Mist leaves a robot's head all round, through a 2.5 mm slit at a radius of 125 mm between an ABS cone below and an ABS dome above, and three of these parts hold the dome at that height. With the cone's rim as datum, the cone's inside is straight, 27.7 mm below it at a radius of 70 mm and rising 1 mm in every 2 outward; the dome's inside is an arc of 207 mm radius, centred at radius 11.2 and 165 mm below the datum, which beyond a radius of 103 mm turns into one of 37 mm, centred at radius 88.1 and 13.3 mm below. A drip ring hangs in the dome out to a radius of 62.5 mm. The head is pulled off by its dome with about 50 N, the mist is weakly acid, and 600 are needed a year.

Seen from the side, the space between cone and dome is a flat outline, so each vane is a flat plate that stands on edge along a radius. It is routed from 4 mm ABS sheet, which glues to both shells and shows the mist only its thin edge. A laser would melt and char the edges that are glued, and ABS gives off hydrogen cyanide under it.

The lower edge follows the cone and the upper edge the dome, each with 0.1 mm for glue. The vane's height and its place along the radius therefore set the slit, and no jig has to hold the dome. But both edges slope, and nothing on the vane or the cone stops it: vanes glued 1 mm too far out ride 0.5 mm up the cone, and lift the dome by over 1 mm. So a disc of 140 mm diameter is laid in the cone, where it centres itself, and the vanes' inner ends are held against it while their glue sets. It is lifted out before the dome goes on.

It runs from a radius of 70 to 108 mm, about 61 mm high at the inner end and 26 mm at the outer. The inner end clears the drip ring by 7.5 mm. The outer end stops 17 mm short of the slit, so the mist can close up behind it.

Along the cone three vanes have 3 × 42 × 4 = 500 mm² of glue. A pull of 50 N loads it with 0.1 MPa.

The model, in build123d:

```python
"""Head vane. Flat: x is the radius and y the height above the floor, with the cone's rim at y = 1290. Three of them carry the dome."""

import math
from build123d import *

WALL = 3  # all formed ABS shells
HEAD_Z, HEAD_R, HEAD_RIM_Z, CROWN_Z = 1241, 125, 1290, 1335
SLIT = 2.5  # fog outlet at the head's rim
CONE = [(34, HEAD_Z), (124, 1286, 6), (HEAD_R, HEAD_RIM_Z)]
DOME = [(HEAD_R, HEAD_RIM_Z + SLIT), (117, 1307, 40), (60, CROWN_Z, 210), (0, CROWN_Z)]
GLUE_GAP = 0.1
VANE_T = 4
VANE_FROM = 70
VANE_TO = 108


def stretches(corners, close=True):
    """The straights (a, b) and arcs (a, middle, b) along corners."""
    spots, legs = [Vector(c[0], c[1]) for c in corners], []
    for k, here in enumerate(spots):
        size = corners[k][2] if len(corners[k]) > 2 and (close or 0 < k < len(spots) - 1) else 0
        if not size:
            legs.append((here,))
            continue
        back, on = (spots[k - 1] - here).normalized(), (spots[(k + 1) % len(spots)] - here).normalized()
        half = math.acos(back.dot(on)) / 2
        if size < 0:
            legs.append((here - back * size, here - on * size))
        else:
            middle = here + (back + on).normalized() * (size / math.sin(half) - size)
            legs.append((here + back * size / math.tan(half), middle, here + on * size / math.tan(half)))
    out = []
    for leg, following in zip(legs, legs[1:] + [legs[0] if close else None]):
        if len(leg) > 1:
            out.append(leg)
        if following and (following[0] - leg[-1]).length > 1e-6:
            out.append((leg[-1], following[0]))
    return out


def section(corners, plane=Plane.XZ):
    """The closed sketch through corners."""
    with BuildSketch(plane) as sketch:
        with BuildLine():
            for leg in stretches(corners):
                Line(*leg) if len(leg) == 2 else ThreePointArc(*leg)
        make_face()
    return sketch.sketch


def inset(corners, by, close=False):
    """The same outline, moved to its left."""
    spots, out = [Vector(c[0], c[1]) for c in corners], []
    for k, here in enumerate(spots):
        come, go = (here - spots[k - 1]).normalized(), (spots[(k + 1) % len(spots)] - here).normalized()
        if not close:
            come, go = go if k == 0 else come, come if k == len(spots) - 1 else go
        moved = here + Vector(-come.Y - go.Y, come.X + go.X) * (by / (1 + come.dot(go)))
        radius = [corners[k][2] - by * math.copysign(1, come.cross(go).Z)] if len(corners[k]) > 2 else []
        out.append((moved.X, moved.Y, *radius))
    return out


def run_to(corners, first=None, last=None):
    """The outline with its end straights run on, or cut back, to the given heights."""
    def reach(end, near, z):
        return end if z is None else (end[0] + (near[0] - end[0]) * (z - end[1]) / (near[1] - end[1]), z)
    return [reach(corners[0], corners[1], first), *corners[1:-1], reach(corners[-1], corners[-2], last)]


def to_axis(corners):
    """The outline closed along the axis."""
    return [*([(0, corners[0][1])] if corners[0][0] > 1e-6 else []), *corners, *([(0, corners[-1][1])] if corners[-1][0] > 1e-6 else [])]


CONE_INSIDE = run_to(inset(CONE, WALL), HEAD_Z, HEAD_RIM_Z)
DOME_INSIDE = run_to(inset(DOME, WALL), HEAD_RIM_Z + SLIT)

with BuildPart() as vane:
    room = section(to_axis(inset(CONE_INSIDE, GLUE_GAP) + inset(DOME_INSIDE, GLUE_GAP)), Plane.XY)
    extrude(room, amount=VANE_T, dir=(0, 0, 1))
    with Locations(((VANE_FROM + VANE_TO) / 2, HEAD_RIM_Z)):
        Box(VANE_TO - VANE_FROM, CROWN_Z - HEAD_Z, 2 * VANE_T, mode=Mode.INTERSECT)

result = vane.part
```
